This is the backbone of an 86 g toy quadcopter, 60,000 a year, used outdoors and wet. Datum: midway between the front rotor axes, at the top of their guards; x left, y aft, z up.

- Front motors: cans 7 × 20 mm, upright at x ±39.5, y 0, tops at z −6.2. Propellers are 55 mm and need side guards. Each lifts 0.34 N at most.
- Motor cups close the motor housings from below at z −17, with three hooks 2.2 mm wide at 120°, catching at z −12.2.
- A 6.4 mm cross-shaft along x at y 78, z −4.5, 15.4 mm between its collars, carries the rear rotors (0.69 N). A cap below closes its bearing, with screws at x ±5, y 70.6 and a 1.8 mm peg at x 0, y 66.8. A detent spring in the cap presses the shaft up into the bearing with 16 N, and 25 N as it snaps over.
- Rear guards, 33 mm in radius about x ±41.5, y 78, swing on that shaft. In flight their lugs, 2.4 mm wide at x ±13.5, stop against the deck's underside, z −5.7, from y 57 back.
- Circuit board: underside z −2.5, screws at y 13.4 and 53.5 on the centreline.
- Battery top: z −8.65. Its connector, 5.6 × 2.6 mm, comes down from the board through the deck at x 0, y 18.3.
- Canopy: 3.6 mm screw bosses pass through the deck at x ±17, y 32.5 and 46; two more screws come up through the deck at x ±6.7, y 66.
- Power button: slides on two upright 1.7 mm pins at x ±4.2, y 6.3, which end at z 6.5.

Motor leads must reach the board protected.

Everything here must stay in line, so I make guards, motor pods, deck and upper hinge bearing one ABS injection moulding, drawn along the rotor axes.

The guard's throat radius is 30.85 mm, 3.35 mm outside the blade tips. Three spokes carry each pod; the thick one has a 1.3 mm groove underneath for the leads. A 7.1 mm collar centres the motor, and three ribs on a 6.9 mm circle grip it lower down, where the pod is slit and can give.

The deck is 1.2 mm thick with windows to save mass, and is cut back to 34 mm round the rear rotor axes, 1 mm clear of the guards. The hood over the shaft has a 3.3 mm bearing radius, 0.1 mm more than the journal. It is 15 mm wide between the collars, with ribs running forward from it. Two keel ribs under the deck end 0.3 mm above the battery and stop it. Posts bring the board level.

The part in build123d (millimetres):

```python
"""Front frame."""

import functools
import math
from bisect import bisect
from itertools import accumulate
from build123d import *

SHELL = 0.95
DRAFT = 1
SHUT_OFF = 3
FRONT_X, REAR_X = 39.5, 41.5
HINGE_Y = 78
HINGE_Z = -4.5
FRONT_SPOKE = 143
RING_R, RING_H, RING_FOOT_R, THROAT_R, THROAT_Z, LIP_R = 33, 9, 32.1, 30.85, -6, 0.9
THIN_SPOKES, PAD_ARC, PAD_DEPTH = (120, 240), 14, 0.6
SPOKE_Z, SPOKE_W, SPOKE_H, GROOVE_W = -13.5, 3, 2.9, 1.3
SPOKE_BLEND = [(4.8, 1.25), (7.5, 1.05), (11, 1), (18, 1), (25, 1), (28.5, 1.08), (31.4, 1.4)]  # radius, swell: the thin spokes blend into pod and ring
FRONT_ARM = [(4.8, -7.6, -15.2, 3.5), (11, -7.3, -15, 3.5), (18, -6.6, -14.6, 3.5), (25, -5.4, -12, 3.7), (31.4, -3.6, -9.7, 4.7)]  # radius, top, bottom, width
REAR_ARM = [(4.8, -10.6, -15.2, 3.5), (11, -9.8, -14.8, 3.5), (18, -8.4, -13.6, 3.5), (25, -6.4, -12.2, 3.7), (31.4, -3.6, -11, 4.7)]
GROOVE_ROOF, NIB_AT, NIB = 1.6, (9, 18, 27), 0.15  # pairs of nibs grip the twisted leads in their groove
POD_R, POD_TOP, POD_JOINT, POD_BORE_R, POD_EYE_D = 5.7, -5, -17, 4.5, 4.4
HOOK_ANGLES = (60, 180, 300)
HOOK_W = 2.2
CATCH_Z = -12.3
COLLAR_D, SEAT_D, SEAT_TOP, SEAT_FOOT, POD_RIBS = 7.1, 6.9, -10.4, -15.2, (95, 215, 335)  # the closed collar only centres the 7 mm can; three ribs grip it where the pod is slit
MOTOR_TOP = -6.2
DECK_Z, DECK_T, SWEEP_R, TIP_R = HINGE_Z, 1.2, 34, 3
DECK = [(9, -3), (40.5, 30), (40.5, 42.5), (35, 47), (12, HINGE_Y + 3.5)]
DECK_WINDOWS = [(0, 37, 4.6, 26), (7.7, 40, 5.2, 24), (13, 39.2, 14, 7)]  # x, y, width, length, on both sides
KEEL_X, KEEL_Y, KEEL_PLAY = 3.65, 21.5, 0.3  # two ribs under the deck, on which the battery stops
TAIL_RIB_Y, TAIL_RIB_W, TAIL_RIB_TOP, TAIL_RIB_END = 57.9, 1.6, -2.5, 64.6  # they carry the hinge, above and below the deck
TAIL_TIE_Y, TAIL_GUSSET_Y = 60.2, 63.5
CHANNEL_TOP, GATE_Y, GATE_X, GATE_SLOT = 0, 64.2, 1.5, 1.1  # the rear leads lie between the ribs, away from the screws, and a gate grips each pair
LEAD_WINDOW = (12.2, 25.2, 3.6, 5.2)  # a motor plug passes it
SKIRTS = [(121, 45, 0.8), (94, 28, 2.2)]  # first angle, arc, depth below the ring
PILOT_D = 1.42
CLEAR_D = 2
BOSS_D = 3.6
COVER_SCREWS = [(s * 17, y) for y in (32.5, 46) for s in (1, -1)]
BOARD_SCREWS, BOARD_RESTS = [(0, 13.4), (0, 53.5)], [(12, 31.5), (12, 50)]
TAIL_SCREWS = [(6.7, 66), (-6.7, 66)]
CAP_SCREWS = [(5, 70.6), (-5, 70.6)]
SPIGOT_HOLES = (3.9, 3.9, 4.2, 4.2)  # the canopy's bosses pass through the deck; the front pair locates
JOURNAL_R = 3.2
SADDLE_R = 3.3
HOOD_R = 5.2
HOOD_X = 7.5
HINGE_COLLAR_R, COLLAR_RELIEF = JOURNAL_R + 1, 0.6  # the deck is cut back round the collars, so that only hood and cap set their end play
LEAD_X = 4.5
CAP_PEG = (0, 66.8)
CAP_PEG_D = 1.8
BUTTON_Y = 6.3
GUIDE_X = 4.2
GUIDE_D = 1.7
GUIDE_TOP = 6.5
BELLY_Z = -21
CELL_H = 9
CELL_SWELL = 1.15
PACK_FLOOR = BELLY_Z + SHELL
DIRECTOR = 0.3
PACK_RIM = PACK_FLOOR + CELL_H + CELL_SWELL
LID_Z = PACK_RIM + DIRECTOR
PACK_TOP = LID_Z + SHELL
KEEL_Z = PACK_TOP + KEEL_PLAY
HEADER_Y = 18.3
BOARD_Z = -2.5


def tan(degrees):
    return math.tan(math.radians(degrees))


def polar(r, degrees):
    return r * math.cos(math.radians(degrees)), r * math.sin(math.radians(degrees))


def both_sides(half):
    return [*half, *((-x, y) for x, y in reversed(half))]


def rectangle(x, y, w, l):
    return [(x - w / 2, y - l / 2), (x + w / 2, y - l / 2), (x + w / 2, y + l / 2), (x - w / 2, y + l / 2)]


def inset(points, by):
    """The polygon with every side moved inward."""
    area = sum(a[0] * b[1] - a[1] * b[0] for a, b in zip(points, points[1:] + points[:1]))
    moved = []
    for before, here, after in zip(points[-1:] + points[:-1], points, points[1:] + points[:1]):
        u, v = (Vector(here) - Vector(before)).normalized(), (Vector(after) - Vector(here)).normalized()
        step = Vector(-u.Y - v.Y, u.X + v.X) * (math.copysign(1, area) * by / (1 + u.dot(v)))
        moved.append((here[0] + step.X, here[1] + step.Y))
    return moved


def outline(points, level, plane=Plane.XY, corner=0):
    wire = Wire.make_polygon([(u, v, level) for u, v in points])
    return plane * (Face(wire).fillet_2d(corner, wire.vertices()).outer_wire() if corner else wire)


def tapered(points, z0, z1, draft=DRAFT, corner=0, plane=Plane.XY):
    """A prism that has the outline at z0 and narrows toward z1 by the draft."""
    lean = abs(z1 - z0) * tan(draft)
    if not draft:
        return Solid.extrude(Face(outline(points, z0, plane, corner)), plane.z_dir * (z1 - z0))
    return Solid.make_loft([outline(points, z0, plane, corner), outline(inset(points, lean), z1, plane, corner)], ruled=True)


def across(points, half, draft=0):
    """A side outline (y, z), drawn out to both sides."""
    return tapered(points, -half, half, draft, plane=Plane.YZ)


def pin(at, d, z0, z1, draft=0.5):
    """An upright round of diameter d at z0 that narrows toward z1."""
    base = Plane((*at, z0), z_dir=(0, 0, z1 - z0))
    high = abs(z1 - z0)
    return Solid.make_cone(d / 2, d / 2 - high * tan(draft), high, base) if draft else Solid.make_cylinder(d / 2, high, base)


def pilot(at, mouth, floor):
    """The hole in which a screw forms its thread."""
    return pin(at, PILOT_D, mouth, floor, 0.55)


def rod(r, x0, x1, y, z):
    return Solid.make_cylinder(r, x1 - x0, Plane((x0, y, z), x_dir=(0, 0, -1), z_dir=(1, 0, 0)))


def turned(points):
    """A half section (r, z), turned about z."""
    return Solid.revolve(Face(Wire.make_polygon([(r, 0, z) for r, z in points])), 360, Axis.Z)


def pair(shape):
    return [shape, shape.mirror(Plane.YZ)]


def around(shape, angles):
    return [shape.rotate(Axis.Z, a) for a in angles]


def section(x, y0, y1, z0, z1, side):
    """The full oval across X at x, or only its upper half."""
    y, half, mid, edges, power = (y0 + y1) / 2, (y1 - y0) / 2, (z0 + z1) / 2, [], 2.2
    for high in (z1 - mid, z0 - mid):
        lean = min(tan(2) * abs(high), 0.6 * half)
        turns = [k * math.pi / 100 for k in range(101)]
        rise = [abs(math.sin(t)) ** (2 / power) if 0 < k < 100 else 0 for k, t in enumerate(turns)]
        fine = [Vector(x, y + (half - lean * r) * math.copysign(abs(math.cos(t)) ** (2 / power), math.cos(t)), mid + high * r) for t, r in zip(turns, rise)]
        run = [0, *accumulate((b - a).length for a, b in zip(fine, fine[1:]))]
        spots = [(bisect(run, s := run[-1] * k / 8) - 1, s) for k in range(1, 8)]
        points = [fine[0], *(fine[i] + (fine[i + 1] - fine[i]) * ((s - run[i]) / (run[i + 1] - run[i])) for i, s in spots), fine[-1]]
        ways = [Vector(0, -lean, way * high).normalized() * (run[-1] / 8) for way in (1, -1)]
        edges.append(Edge.make_spline(points, ways, parameters=list(range(9)), scale=False))
    return Wire([edges[0], Edge.make_line((x, y0, mid), (x, y1, mid))] if side else edges)


def spoke_z(r):
    """Height of the spokes' middle line, which is also the parting line."""
    return SPOKE_Z + (THROAT_Z - SPOKE_Z) * (max(r - POD_R, 0) / (THROAT_R - POD_R)) ** 2


def arm_groove(rows, grow=0.0):
    """The way for the motor leads under the thick spoke, from the pod's bore out through the ring."""
    roof = [(r, (min(top, DECK_Z - DECK_T + 0.8) if rows is FRONT_ARM else top) - GROOVE_ROOF + grow) for r, top, *_ in rows]
    end, half = RING_R + 0.5 if rows is FRONT_ARM else roof[-1][0] + 0.2, GROOVE_W / 2 + grow
    side = [(3.8, POD_JOINT - 1), (3.8, roof[0][1]), *roof[1:], (end, roof[-1][1]), (end, POD_JOINT - 1)]
    wall = [(0, half), *((r + along, half - NIB * (not along)) for r in NIB_AT for along in (-0.8, 0, 0.8)), (40, half)]
    return tapered(side, -2, 2, 0, plane=Plane.XZ) & tapered([*wall, *((x, -y) for x, y in reversed(wall))], -4, POD_JOINT - 2, -0.6)


def hook_room():
    """Where a hook of the motor cup enters the pod."""
    return Solid.make_loft([outline(rectangle(4.7, 0, 2.6, HOOK_W + 0.7), POD_JOINT - 0.5), outline(rectangle(4.5, 0, 2.2, HOOK_W + 0.3), CATCH_Z + 2.9)], ruled=True)


def barb_room():
    return tapered(rectangle(6.6, 0, 1.9, HOOK_W + 0.3), CATCH_Z, POD_TOP, -0.6)


def pod_window():
    return tapered(rectangle(4, 0, 1.8, 2.2), MOTOR_TOP - 1.1, POD_TOP + 1, -SHUT_OFF)


def skirt(first, arc, depth):
    """A stretch over which the ring's wall runs on below its foot."""
    inner, outer = THROAT_R + 0.06, RING_FOOT_R - 0.1
    side = [(inner, -RING_H), (outer, -RING_H), (outer - 0.03, -RING_H - depth), (inner + 0.03, -RING_H - depth)]
    return Solid.revolve(Face(outline(side, 0, Plane.XZ)), arc, Axis.Z).rotate(Axis.Z, first)


@functools.cache
def duct(front):
    """Guard ring, three spokes and the cap of the motor pod; the thick spoke lies along +x."""
    rows = FRONT_ARM if front else REAR_ARM
    with BuildPart() as part:
        with BuildSketch(Plane.XZ):
            with BuildLine():
                crest = polar(LIP_R, 155)
                crest = (RING_R - LIP_R + crest[0], crest[1] - LIP_R)
                Polyline((THROAT_R, THROAT_Z), (THROAT_R + 0.06, -RING_H), (RING_FOOT_R - 0.1, -RING_H), (RING_FOOT_R + 0.1, -3.4))
                TangentArc((RING_FOOT_R + 0.1, -3.4), (RING_R - 0.05, -1.6), tangent=(0.1, 1))
                Line((RING_R - 0.05, -1.6), (RING_R, -LIP_R))
                ThreePointArc((RING_R, -LIP_R), (RING_R - LIP_R, 0), crest)
                TangentArc((THROAT_R, THROAT_Z), crest, tangent=(0.03, 1))
            make_face()
        revolve(axis=Axis.Z)
        with BuildSketch(Plane.XZ):
            with BuildLine():
                Polyline((POD_R - 1.6, POD_TOP), (0, POD_TOP), (0, POD_JOINT), (POD_R - 0.1, POD_JOINT), (POD_R, SPOKE_Z), (POD_R - 0.15, POD_TOP - 1.8))
                RadiusArc((POD_R - 1.6, POD_TOP), (POD_R - 0.15, POD_TOP - 1.8), 2)
            make_face()
        revolve(axis=Axis.Z)
        thin = Solid.make_loft([section(r, -swell * SPOKE_W / 2, swell * SPOKE_W / 2, spoke_z(r) - SPOKE_H / 2, spoke_z(r) + SPOKE_H / 2, 0) for r, swell in SPOKE_BLEND])
        add([*around(thin, THIN_SPOKES), *(skirt(a - PAD_ARC / 2, PAD_ARC, PAD_DEPTH) for a in THIN_SPOKES)])
        add(Solid.make_loft([outline(both_sides([(w / 2 - 0.06, bottom), (w / 2 + 0.05, spoke_z(r)), (w / 2 - 0.08, top - 0.6), (w / 2 - 0.7, top)]), r, Plane.YZ) for r, top, bottom, w in rows]))
        latch_frame = tapered(rectangle(5.8, 0, 1.9, HOOK_W + 2.2), SPOKE_Z, CATCH_Z + 3.6) - tapered([(6.9, CATCH_Z), (5.9, CATCH_Z + 4.2), (8, CATCH_Z + 4.2)], -3, 3, 0, plane=Plane.XZ)
        add(around(latch_frame, HOOK_ANGLES))
        seat, collar = SEAT_D / 2, COLLAR_D / 2
        bore = turned([(0, POD_TOP + 1), (POD_EYE_D / 2, POD_TOP + 1), (POD_EYE_D / 2, MOTOR_TOP), (collar, MOTOR_TOP), (collar + 0.03, MOTOR_TOP - 2.5),
                       (POD_BORE_R - 0.15, MOTOR_TOP - 4.2), (POD_BORE_R, POD_JOINT - 1), (0, POD_JOINT - 1)])
        ribs = turned([(seat, SEAT_TOP), (collar + 0.08, MOTOR_TOP - 2.2), (POD_R, MOTOR_TOP - 2.2), (POD_R, POD_JOINT + 0.3), (POD_BORE_R + 0.3, POD_JOINT + 0.3), (seat, SEAT_FOOT)])
        add(bore.cut(*(ribs & strip for strip in around(tapered(rectangle(4, 0, 2, 1.3), MOTOR_TOP, POD_JOINT, 0.6), POD_RIBS))), mode=Mode.SUBTRACT)
        add([*around(hook_room(), HOOK_ANGLES), arm_groove(rows)], mode=Mode.SUBTRACT)
        add([*around(barb_room(), HOOK_ANGLES), *around(pod_window(), (0, 120, 240))], mode=Mode.SUBTRACT)
    return part.part.solid()


def lip_fill(at, foot=DECK_Z - 0.5):
    """Fills the ring under its lip where a plate joins it."""
    return Pos(*at) * turned([(RING_FOOT_R - 0.4, foot), (RING_R + 0.12, foot), (RING_R + 0.05, -1.2), (RING_FOOT_R - 0.3, -1.2)])


FRONT_DUCTS = [Pos(FRONT_X, 0) * Rot(0, 0, FRONT_SPOKE), Pos(-FRONT_X, 0) * Rot(0, 0, 180 - FRONT_SPOKE)]


def deck_space():
    return tapered(both_sides(DECK), DECK_Z - DECK_T, 6, -SHUT_OFF, TIP_R)


def about_hinge(r):
    return rod(r, -10, 10, HINGE_Y, HINGE_Z)


def journal_room(grow=0.0):
    """Under the hood; it is open below, with a lead-in."""
    r = SADDLE_R + grow
    side = [(HINGE_Y + y, HINGE_Z + z) for y, z in both_sides([(r, 0), (r + 0.02, 0.3 - DECK_T), (r + 0.6, -0.3 - DECK_T)])]
    return about_hinge(r).fuse(across(side, 10))


def lead_well():
    """Where the rear leads come up from the hinge axis; a plug passes it."""
    plan = [(2.4, HINGE_Y - 8.8), (2.4, HINGE_Y - 6), (LEAD_X - 0.3, HINGE_Y - 3.8), (LEAD_X - 0.3, HINGE_Y - 1.2)]
    return tapered(both_sides(plan), DECK_Z - DECK_T - 0.5, 3, -SHUT_OFF)


@functools.cache
def make_front_frame():
    under = DECK_Z - DECK_T
    with BuildPart() as part:
        add(deck_space())
        split(bisect_by=Plane.XY.offset(DECK_Z), keep=Keep.BOTTOM)
        add([lip_fill((s * FRONT_X, 0)) & deck_space() for s in (1, -1)])
        add([*pair(pin((FRONT_X, 0), 2 * RING_FOOT_R - 0.5, -9, 1, 0)), *pair(pin((REAR_X, HINGE_Y), 2 * SWEEP_R, -9, 1, 0))], mode=Mode.SUBTRACT)
        add(pair(block(2, 2 * (HINGE_COLLAR_R + COLLAR_RELIEF), under - 1, DECK_Z + 1, x=HOOD_X + 0.9, y=HINGE_Y)), mode=Mode.SUBTRACT)  # relief for the hinge's collars
        add([place * duct(True) for place in FRONT_DUCTS])
        add([half for row in SKIRTS for half in pair(Pos(FRONT_X, 0) * skirt(*row))])
        add([place * arm_groove(FRONT_ARM) for place in FRONT_DUCTS], mode=Mode.SUBTRACT)
        # hood of the hinge, with the ribs that carry it and the bosses of its cap
        add(about_hinge(HOOD_R) & tapered(rectangle(0, HINGE_Y, 2 * HOOD_X - 0.04, 14), under, 2, 0.6))
        (x, y), rib = CAP_SCREWS[0], KEEL_X - 0.1
        add([pin(at, BOSS_D + 0.1, DECK_Z - 0.1, CHANNEL_TOP + 0.4) for at in CAP_SCREWS])
        add(pair(tapered([(x - 1.3, y), (x + 1.3, y), (x + 1.3, HINGE_Y - 2), (x - 1.3, HINGE_Y - 2)], DECK_Z - 0.1, CHANNEL_TOP + 0.1, 0.6)))
        add(pair(tapered(rectangle(rib, (GATE_Y - 0.7 + y) / 2, TAIL_RIB_W - 0.1, y - GATE_Y + 0.7), DECK_Z - 0.1, CHANNEL_TOP, 0.6)))
        tail_rib = rectangle(rib, (TAIL_RIB_Y + TAIL_RIB_END) / 2, TAIL_RIB_W, TAIL_RIB_END - TAIL_RIB_Y)
        add([half for z in (TAIL_RIB_TOP, KEEL_Z) for half in pair(tapered(tail_rib, DECK_Z - 0.5, z, 0.5))])
        add(tapered(rectangle(0, TAIL_TIE_Y, 2 * KEEL_X, 1.2), DECK_Z - 0.5, KEEL_Z, 0.5))
        gusset = tapered([(KEEL_X, under + 0.2), (9.6, under + 0.2), (9.5, under - 0.8), (HOOD_X, KEEL_Z + 0.1), (KEEL_X, KEEL_Z + 0.1)], -80, -60, 0, plane=Plane.XZ)
        add(pair(gusset & tapered(rectangle(6, TAIL_GUSSET_Y, 8, 1.3), under + 0.3, KEEL_Z, 0.5)))
        add([journal_room(), lead_well(), *(pilot(at, under, CHANNEL_TOP - 0.5) for at in CAP_SCREWS), pin(CAP_PEG, CAP_PEG_D + 0.1, under, DECK_Z, 0)], mode=Mode.SUBTRACT)
        # gate that grips the rear leads
        slot = [(GATE_X + x, z) for x, z in both_sides([(GATE_SLOT / 2 - 0.02, DECK_Z + 1), (GATE_SLOT / 2 + 0.02, CHANNEL_TOP - 1), (GATE_SLOT / 2 + 0.6, CHANNEL_TOP)])]
        add(tapered(rectangle(0, GATE_Y, 2 * rib, 1.2), DECK_Z - 0.1, CHANNEL_TOP - 0.6, 0.6).cut(*pair(tapered(slot, -70, -60, 0, plane=Plane.XZ))))
        # guide pins of the power button
        guide = pin((GUIDE_X, BUTTON_Y), GUIDE_D, DECK_Z - 0.1, GUIDE_TOP)
        add(pair(guide.chamfer(0.3, None, guide.edges().group_by(Axis.Z)[-1])))
        # keel ribs, and the posts of the board, one of them under its switch
        add([pin(at, BOSS_D, DECK_Z - 0.5, z) for at in BOARD_SCREWS for z in (BOARD_Z, KEEL_Z)])
        add(pair(tapered(rectangle(KEEL_X - 0.1, (KEEL_Y + TAIL_RIB_Y + 1) / 2, 1.25, TAIL_RIB_Y + 1 - KEEL_Y), under + 0.2, KEEL_Z, 0.5)))
        add([pin((0, BUTTON_Y), 2.2, DECK_Z - 0.1, BOARD_Z), *(pin((s * x, y), 1.8, DECK_Z - 0.1, BOARD_Z) for x, y in BOARD_RESTS for s in (1, -1))])
        add([pilot(at, BOARD_Z, KEEL_Z - 0.1) for at in BOARD_SCREWS], mode=Mode.SUBTRACT)
        add([pin(at, d, under - 1, DECK_Z + 1, 0) for at, d in [*zip(COVER_SCREWS, SPIGOT_HOLES), *((at, CLEAR_D + 0.2) for at in TAIL_SCREWS)]], mode=Mode.SUBTRACT)
        with BuildSketch(Plane.XY.offset(under)):
            for x, y, w, l in [*DECK_WINDOWS, LEAD_WINDOW, (0, HEADER_Y, 7, 3.8)]:
                with Locations(*{(x, y), (-x, y)}):
                    RectangleRounded(w, l, 1)
        extrude(amount=DECK_T, mode=Mode.SUBTRACT)
    return part.part


def block(w, l, z0, z1, x=0.0, y=0.0):
    return tapered(rectangle(x, y, w, l), z0, z1, 0)


result = make_front_frame()
```
